This part joins a robot's wrist to the reducer that rolls it. Levels run forward from the reducer's output face.

1. Reducer: 155.96 mm spigot, 17 mm usable; ten M8 threads at radius 69, in two opposite groups of five, 17.5° apart. Two 8 mm pins on 138 mm, each up to 0.13 mm out of place, stand 9.5 mm out. Any spare must fit.
2. Wrist neck: face at 25.85; 103.88 mm spigot, 107 mm neck; twelve M8 threads and two close 8 mm pins on 90 mm. A 72 mm bearing in it must be shut in.
3. The wrist must come off from the front. On one side its cheek fills the space beyond 59 mm off the axis, from level 30 on; on the opposite side it widens beyond the neck at level 70.
4. 1,950 N m peak. A 34 mm tube passes through; from level 7 on it carries a gear hub of 48 mm, which turns with it.
5. The reducer's grease needs an outlet.
6. 800 a year; outside at most 190 mm.

Screws from both sides meet in a floor only 25.85 mm thick, so the metal must be strong. If the neck's two pins took the whole peak, each would press at about 1,950 / 0.09 / (8 × 9.5) = 285 MPa. Cast aluminium would yield; 7075-T6 holds and stays light. It is turned from bar, then milled and counterbored.

The reducer's ten screws go in from the front, so the wrist can be taken off. They grip at 10 × 24 kN × 0.069 × 0.15 = 2,480 N m. Their pins only locate: one enters a radial slot 8.05 mm wide, the other an 8.5 mm hole, so any spare fits.

The neck's twelve screws go in from behind and grip at 1,944 N m, just under the peak, so its pins sit in close 8.03 mm holes and share the load.

The 64 mm bore passes the tube, clears its gear hub by 8 mm all round and retains the bearing. A flat clears the cheek, and a radial M10 × 1 port drains the grease.

The part in build123d (millimetres):

```python
"""Roll flange. z runs forward along the roll axis from the wrist's centre, so the reducer's output face, level 0, lies at z = -246; x points to the cheek."""

import math
from collections import namedtuple
from build123d import *

FOREARM = 1250
END_PLAY = 0.15  # beside a bearing that is shut in
LEAD = 0.8  # lead-in chamfer
BACKLASH = 0.1
CLEAR = {3: 3.4, 4: 4.5, 6: 6.6, 8: 9, 10: 11, 12: 13.5, 16: 17.5}  # ISO 273, medium
SINK = {6: 11, 8: 14, 10: 17.5, 12: 20, 16: 26}
KEYWAY = {5: (3, 2.3, 5), 6: (3.5, 2.8, 6), 8: (3.1, 2, 5), 10: (5, 3.3, 8)}  # DIN 6885, by width: depth in shaft and in hub, height; 8 is the low form, for tubes
GREASE = (10, 1)
PORT_DEPTH, PORT_RECESS, PASSAGE_D = 10, 20, 8
CUT, CENTRE = Mode.SUBTRACT, [(0, 0)]
Seat = namedtuple("Seat", "name at d mouth floor cored hole fit island", defaults=(0, 0, False, 0))  # cored: open above the floor; hole: open through it; island: left standing
Spigot = namedtuple("Spigot", "name at d mouth floor outer")
Flat = namedtuple("Flat", "name at box mouth floor corner", defaults=(0,))  # with a corner radius, the tool stays inside the box
Pocket = namedtuple("Pocket", "name at box mouth floor corner")  # closed all round; its length lies along x
Holes = namedtuple("Holes", "name at spots d mouth floor kind pitch", defaults=("drill", 0))
Bolts = namedtuple("Bolts", "m length spots head face")  # levels under the heads and where the thread begins
Bearing = namedtuple("Bearing", "bore outer width rows clearance grams")
Reducer = namedtuple("Reducer", "out thick body flange f0 f1 start length barrel ring sleeve bore key s0 s1 seal")


def on_x(y=0, z=0):
    return Plane((0, y, z), (0, 1, 0), (1, 0, 0))


def back(at):
    return Plane(at.origin, at.x_dir, -at.z_dir)


def polar(r, angle, centre=(0, 0)):
    return centre[0] + r * math.cos(math.radians(angle)), centre[1] + r * math.sin(math.radians(angle))


def circle_of(count, d, first=0):
    return [polar(d / 2, first + 360 * k / count) for k in range(count)]


def corners_of(w, h, r=None, centre=(0, 0)):
    return [(centre[0] + i * w / 2, centre[1] + j * h / 2, *([r] if r else [])) for i, j in ((-1, -1), (1, -1), (1, 1), (-1, 1))]


def centred(w, h):
    return -w / 2, -h / 2, w / 2, h / 2


def sign(v):
    return 1 if v > 0 else -1


def passing(name, b, at=Plane.XY):
    return Holes(name, at, b.spots, CLEAR[b.m], b.head, b.face)


def sunk(name, b, mouth, at=Plane.XY):
    return Holes(name, at, b.spots, SINK[b.m], mouth, b.head, "sink")


def deep_port(name, at, mouth, end):
    """A short thread for a nipple or plug, and the passage from it to the grease room."""
    thread_end = mouth + sign(end - mouth) * PORT_DEPTH
    return [Holes(name, at, CENTRE, GREASE[0], mouth, thread_end, "tap", GREASE[1]), Holes(f"passage of the {name}", at, CENTRE, PASSAGE_D, mouth, end)]


def sunk_port(name, at, skin, mouth, end):
    return [Holes(f"recess of the {name}", at, CENTRE, PORT_RECESS, skin, mouth, "sink"), *deep_port(name, at, mouth, end)]


def pin_holes(spots, d, at, face, way):
    """Reamed holes for half of each drive pin."""
    return Holes("drive pins", at, spots, d, face, face + way * (DRIVE_PIN[1] / 2 + 0.5), "ream")


def pin_seats(spots, at):
    """In a face that a reducer's spigot centres: the first drive pin clocks it in a radial slot, and the second bears only in a crash."""
    hole = pin_holes(spots[1:], PIN_FREE, at, 0, -1)._replace(kind="sink")
    first = at.from_local_coords(spots[0])
    return [Pocket("slot of the drive pin", Plane(first, first - at.origin, at.z_dir), centred(*PIN_SLOT[:2]), hole.mouth, hole.floor, PIN_SLOT[2]), hole]


def zero_mark(at, skin, spot=(0, 0)):
    return Holes("zero mark", at, [spot], MARK[0], skin, skin - MARK[1], "dot")


def broken(points, edge=0.5):
    """A turned outline (d, z), running anticlockwise, with its square outside corners chamfered."""
    out, p = [], [Vector(d / 2, z) for d, z in points]
    for a, b, c in zip(p[-1:] + p, p, p[1:] + p[:1]):
        u, v = (b - a).normalized(), (c - b).normalized()
        size = round(min(edge, 0.4 * (b - a).length, 0.4 * (c - b).length), 1)
        out += [b - u * size, b + v * size] if b.X > 0 and u.cross(v).Z > 0.99 else [b]
    return [(round(2 * q.X, 3), round(q.Y, 3)) for q in out]


ROLL_REDUCER = Reducer(156, 18, 150, 190, 19, 59, 19, 88, 112, 12, 64, 50, 8, 39, 88, (118, 138, 8))
BEARINGS = {"3905": Bearing(25, 42, 13, 2, "C3", 62), "6002": Bearing(15, 32, 9, 1, "C3", 30), "6006-2RS": Bearing(30, 55, 13, 1, "C4", 116), "6201": Bearing(12, 32, 10, 1, "C3", 37), "4202-2RS": Bearing(15, 35, 14, 2, "C4", 71),
            "6816-2RS": Bearing(80, 100, 10, 1, "C3", 150), "6910": Bearing(50, 72, 12, 1, "C4", 130), "6910-2RS": Bearing(50, 72, 12, 1, "C4", 130)}  # C3 where one ring is pressed, C4 where both are
DRIVE_PIN = (8, 20)  # two hardened dowels clock each of the two bolted joints; those in the neck also back up its bolts at peak torque
PIN_SLIDING = 8.03
PIN_SLOT, PIN_FREE = (12, 8.05, 3.5), 8.5  # a reducer's pins meet a radial slot (long, wide, corner radius) and a wide hole
MARK = (4, 1)  # zero marks: two drilled dots stand in line when the axis is at zero
IDLER_Z = 46
WRIST_Z = 36
MODULE = 2
FOREARM_END = 945
ROLL_AXIS = back(on_x().offset(FOREARM_END + ROLL_REDUCER.f1))
ROLL_OUT = Bolts(8, 30, [polar(69, a + 17.5 * k) for a in (90, 270) for k in range(-2, 3)], -16, 0)
CROSS_X = -MODULE * (WRIST_Z + IDLER_Z)  # the cross shafts in the neck
MITRE_SEAT = 44
NECK_X = CROSS_X - MITRE_SEAT - BEARINGS["6910"].width - END_PLAY  # the roll flange shuts the twist tube's bearing in
NECK_SPIGOT = 104
ROLL_FACE = ROLL_AXIS.origin.X - FOREARM
ROLL_FLANGE = broken([(168, ROLL_FACE - 17), (168, -206), (126, -192), (124, -178), (111, -178), (111, NECK_X + 3), (NECK_SPIGOT, NECK_X + 3), (NECK_SPIGOT, NECK_X), (64, NECK_X), (64, ROLL_FACE), (ROLL_REDUCER.out, ROLL_FACE), (ROLL_REDUCER.out, ROLL_FACE - 17)])
NECK_BOLTS = Bolts(8, 25, circle_of(12, 90, 15), ROLL_FACE + 12, NECK_X)
ROLL_PINS = circle_of(2, 138, 30)
NECK_PINS = circle_of(2, 90, 90)


def outline(corners, at=Plane.XY):
    """A sketch through corners (u, v) or (u, v, radius)."""
    p, runs = [Vector(c[0], c[1]) for c in corners], []
    for a, b, c, given in zip(p[-1:] + p, p, p[1:] + p[:1], corners):
        if len(given) < 3:
            runs.append([b])
            continue
        u, v = (a - b).normalized(), (c - b).normalized()
        half = math.radians(u.get_angle(v)) / 2
        runs.append([b + u * (given[2] / math.tan(half)), b + (u + v).normalized() * (given[2] / math.sin(half) - given[2]), b + v * (given[2] / math.tan(half))])
    edges = []
    for run, after in zip(runs, runs[1:] + runs[:1]):
        edges += [Edge.make_three_point_arc(*run)] if len(run) > 1 else []
        edges.append(Edge.make_line(run[-1], after[0]))
    return at * Face(Wire(edges))


def half_section(points, at=Plane.XY):
    """The sketch of a turned outline (d, z) or (d, z, radius)."""
    return outline([(p[0] / 2, *p[1:]) for p in points], Plane(at.origin, at.x_dir, -at.y_dir))


def prism(corners, z0, z1, at=Plane.XY, mode=Mode.ADD):
    return extrude(outline(corners, at.offset(z0)), abs(z1 - z0), dir=at.z_dir * sign(z1 - z0), mode=mode)


def pilot(f):
    """The stock drill that goes before a tap or reamer."""
    d = f.d - (f.pitch or 0.25)
    return round(d + 0.01, 1) if d < 13 else round(2 * d - 0.01) / 2


def cutter(f):
    """The outline (d, depth) of one hole or seat."""
    d, depth = f.d, abs(f.floor - f.mouth)
    if isinstance(f, Spigot):
        return [(d - 2 * LEAD, 0), (d, LEAD), (d, depth), (f.outer, depth), (f.outer, 0)]
    if isinstance(f, Seat):
        return [(f.island, 0), *([(d + 2 * LEAD, 0), (d, LEAD)] if f.fit else [(d, 0)]), (d, depth), (f.island, depth)]
    if f.kind == "dot":
        return [(0, -1), (d, -1), (d, depth), (0, depth + 0.3 * d)]
    if f.kind in ("tap", "ream"):
        core, end = pilot(f), depth + (2 * f.pitch or 1)
        return [(0, 0), (d, 0), (d, depth), (core, depth), (core, end), (0, end + 0.3 * core)]
    return [(0, 0), (d, 0), (d, depth), (0, depth)]


def machine(*features):
    """Cuts faces, seats and holes into the part that is being built."""
    for f in features:
        if isinstance(f, (Flat, Pocket)):
            u0, v0, u1, v1 = f.box
            prism(corners_of(u1 - u0, v1 - v0, f.corner, ((u0 + u1) / 2, (v0 + v1) / 2)), f.mouth, f.floor, f.at, CUT)
            continue
        tool = Solid.revolve(half_section([(d, f.mouth + sign(f.floor - f.mouth) * z) for d, z in cutter(f)]), 360, Axis.Z)
        with Locations(*[f.at.location * Pos(*spot) for spot in getattr(f, "spots", [(0, 0)])]):
            add(tool, mode=CUT)


def keyway(bore, width, z0, z1):
    prism([(0, -width / 2), (bore / 2 + KEYWAY[width][1], -width / 2), (bore / 2 + KEYWAY[width][1], width / 2), (0, width / 2)], z0, z1, mode=CUT)


def key_plane(k):
    return Plane((k.d / 2 - KEYWAY[k.width][0], 0, k.middle), (0, 0, 1), (1, 0, 0))


def key_sketch(k, at=Plane.XY):
    with BuildSketch(at, mode=Mode.PRIVATE) as slot:
        SlotOverall(k.length, k.width)
    return slot.sketch


def tooth_ring(g):
    """The sketch of what lies outside 20 degree involute teeth; one tooth points along x."""
    pitch, alpha = g.module * g.teeth / 2, math.radians(20)
    root, tip = pitch - 1.25 * g.module, pitch + 1.05 * g.module

    def flank(r, k, side):
        roll = math.acos(min(pitch * math.cos(alpha) / r, 1))
        half = (math.pi * g.module / 2 - BACKLASH) / (2 * pitch) + math.tan(alpha) - alpha - math.tan(roll) + roll
        return (*polar(r, 360 * k / g.teeth + side * math.degrees(half)), g.z0)
    edges = []
    for k in range(g.teeth):
        edges += [Edge.make_three_point_arc(*(flank(r, k, -1) for r in (root, pitch, tip))), Edge.make_line(flank(tip, k, -1), flank(tip, k, 1)),
                  Edge.make_three_point_arc(*(flank(r, k, 1) for r in (tip, pitch, root))), Edge.make_line(flank(root, k, 1), flank(root, k + 1, -1))]
    return Face(Wire.make_circle(tip + 2, Plane.XY.offset(g.z0)), [Wire(edges)])


def span(points):
    return min(p[1] for p in points), max(p[1] for p in points)


FLANGE_AXIS = back(Plane.XY.offset(ROLL_FACE))
ROLL_FLANGE_FRONT = [Flat("room for the far cheek", Plane.XY.rotated((0, 0, 90)), (-90, -92, 90, -29), -178, NECK_X + 3), sunk("bolt heads", ROLL_OUT, ROLL_FACE + 178, FLANGE_AXIS), passing("reducer bolts", ROLL_OUT, FLANGE_AXIS),
                     pin_holes(NECK_PINS, PIN_SLIDING, Plane.XY, NECK_X, -1)]
ROLL_FLANGE_REAR = [sunk("neck bolt heads", NECK_BOLTS, ROLL_FACE), passing("neck bolts", NECK_BOLTS), *pin_seats(ROLL_PINS, FLANGE_AXIS)]
ROLL_DRAIN, ROLL_DRAIN_FLOOR = on_x(0, ROLL_FACE + 14), 77
ROLL_FLANGE_DRAIN = [*sunk_port("grease outlet", ROLL_DRAIN, 84, ROLL_DRAIN_FLOOR, 30), zero_mark(on_x(0, ROLL_FACE - 10), 84)]
points = ROLL_FLANGE
features = ROLL_FLANGE_FRONT + ROLL_FLANGE_REAR + ROLL_FLANGE_DRAIN
teeth = None
key = 0
keyseats = ()

with BuildPart() as piece:
    revolve(half_section(points), Axis.Z)
    if teeth:
        extrude(tooth_ring(teeth), teeth.z1 - teeth.z0, dir=(0, 0, 1), mode=CUT)
    if key:
        keyway(min(p[0] for p in points), key, *span(points))
    for k in keyseats:
        extrude(key_sketch(k, key_plane(k)), k.width, mode=CUT)
    machine(*features)

result = piece.part
```
